The top plate of a bridge on an indoor robot carries a servo that swings a boom, and the robot's switches and ports. One is needed a year.

Datum: deck centre, x to the rear, y to the right, in mm.

- Legs: 3 thick, 65 wide, outer faces at x = -68 and 96, each with two 12 long tabs at y = ±19.
- Apron: 3 thick and 20 high, glued on edge under the plate from x = -68 to 96, at y = 29.5 to 32.5. The socket's tails must pass outside it.
- Swing servo: output at (16, 0), 40.4 × 20 case with its middle at x = 5.9, ear holes 49.5 × 10 apart, lead at the rear end.
- A bearing ring, 42 across, stands round the output; its screws are at (9, 15) and (23, 15).
- The boom tilts the servo with 0.46 N m.
- Two M7 buttons and two M6 toggles. One toggle is the stop switch, and must stand outside the turret's sweep, 55 in radius.
- At the right edge: a 12-way socket with tails through the plate, and a 13-way plug housing 5 wide, both at 2.54 pitch.
- Cables pass through.

The plate is mostly holes in one plane, so it is laser-cut from 3 mm birch plywood. The twelve 1 mm holes for the socket's tails are drilled.

It is 164 mm long and 65 mm wide, like the legs, but widens to 80 mm round the servo, where the window takes 20.5 mm out of it. The weakest section is at the window's front end, where a button hole and a cable hole leave about 45 mm of wood. If all the tilt passed there, the stress would be 460 N mm / 67 mm³ = 7 MPa.

The stop toggle stands at (79, 9), 64 mm from the swing axis and so outside the sweep. The other toggle is nearer, at 48 mm. Small ledges on the right edge carry the two ports.

The window has 0.5 mm play and a notch for the servo's lead. The leg slots break through the plate's ends, so the legs finish flush. Two 8 mm holes pass cables; a third, and four 4.5 mm holes, are spare.

CAD program (build123d, mm):

```python
"""Bridge top."""

from build123d import *

PLY = 3
PLAY = 0.2  # of a leg's tab or a switch's bush in its laser-cut hole
TAB = 12
M3_HOLE = 3.2
PIN_PITCH = 2.54
SERVO_L, SERVO_W = 40.4, 20
SERVO_MID = -10.1  # middle of the case from the output
EAR_PITCH = (49.5, 10)
EAR_HOLES = [(SERVO_MID + i * EAR_PITCH[0] / 2, j * EAR_PITCH[1] / 2) for i in (-1, 1) for j in (-1, 1)]
WINDOW_PLAY = 0.5
BRIDGE_X, BRIDGE_W = (-68, 96), 65
BRIDGE_BELLY_X, BRIDGE_BELLY_W = (-25, 57), 80
BRIDGE_TABS = (-19, 19)
BRIDGE_LEG_X = (BRIDGE_X[0], BRIDGE_X[1] - PLY)
SWING_X = 16
BUTTONS = [(-15, -25), (75, -21)]
TOGGLES = [(63, 9), (79, 9)]  # drives and main; the main toggle is the stop switch, and stands outside the turret's sweep
BUTTON_D = 7
TOGGLE_D = 6
GREY_CABLE_HOLE = (-51, -10)
PORT_CABLE_HOLE = (-16, 26)
SPARE_HOLES = [(-38, -10), (-1, -25), (13, -25), (66, 24)]
SPARE_CABLE_HOLE = (-2, 26)
SERVICE_SOCKET = (-42, 34)
SOCKET_WAYS = 12
SOCKET_TAIL_HOLE = 1
SERVICE_PLUG = (-32, 40)
PLUG_WAYS = 13
PORT_W = 5
THRUST_SCREWS = [(-7, 15), (7, 15)]


def panel(x, y, mode=Mode.ADD):
    """A rectangle between two x and two y."""
    with Locations((sum(x) / 2, sum(y) / 2)):
        Rectangle(abs(x[1] - x[0]), abs(y[1] - y[0]), mode=mode)


def holes(points, d):
    with Locations(*points):
        Circle(d / 2, mode=Mode.SUBTRACT)


def slots(points, length=TAB, turn=0, thickness=PLY):
    with Locations(*points):
        Rectangle(length + PLAY, thickness + PLAY, rotation=turn, mode=Mode.SUBTRACT)


def servo_window(at, turn=0):
    """Window and ear holes of a standard servo whose output stands at this point, with a notch that passes its grommet."""
    with Locations(Location(at, turn)):
        with Locations((SERVO_MID, 0)):
            Rectangle(SERVO_L + WINDOW_PLAY, SERVO_W + WINDOW_PLAY, mode=Mode.SUBTRACT)
        with Locations((SERVO_MID + SERVO_L / 2, 0)):
            Rectangle(3.4, 4.4, mode=Mode.SUBTRACT)
        holes(EAR_HOLES, M3_HOLE)


half, belly = BRIDGE_W / 2, BRIDGE_BELLY_W / 2
front, back = BRIDGE_BELLY_X
socket_l, plug_l = SOCKET_WAYS * PIN_PITCH, PLUG_WAYS * PIN_PITCH
with BuildPart() as top:
    with BuildSketch():
        Polygon((BRIDGE_X[0], -half), (front - 2, -half), (front + 2, -belly), (back - 2, -belly), (back + 2, -half),
                (BRIDGE_X[1], -half), (BRIDGE_X[1], half), (back + 2, half), (back - 2, belly), (front, belly),
                (front, half), (BRIDGE_X[0], half), align=None)
        panel((SERVICE_SOCKET[0] - socket_l / 2 - 2, front), (half, SERVICE_SOCKET[1] + 3))  # ledges for the two ports
        with Locations(SERVICE_PLUG):
            Rectangle(plug_l, PORT_W + 1)
        with Locations(SERVICE_SOCKET), GridLocations(PIN_PITCH, 0, SOCKET_WAYS, 1):
            Circle(SOCKET_TAIL_HOLE / 2, mode=Mode.SUBTRACT)
        slots([(x + PLY / 2, y) for x in BRIDGE_LEG_X for y in BRIDGE_TABS], turn=90)
        servo_window((SWING_X, 0))
        holes([(SWING_X + x, y) for x, y in THRUST_SCREWS], M3_HOLE)
        holes(BUTTONS, BUTTON_D + PLAY)
        holes(TOGGLES, TOGGLE_D + PLAY)
        holes([PORT_CABLE_HOLE, GREY_CABLE_HOLE, SPARE_CABLE_HOLE], 8)
        holes(SPARE_HOLES, 4.5)
    extrude(amount=PLY)

result = top.part
```
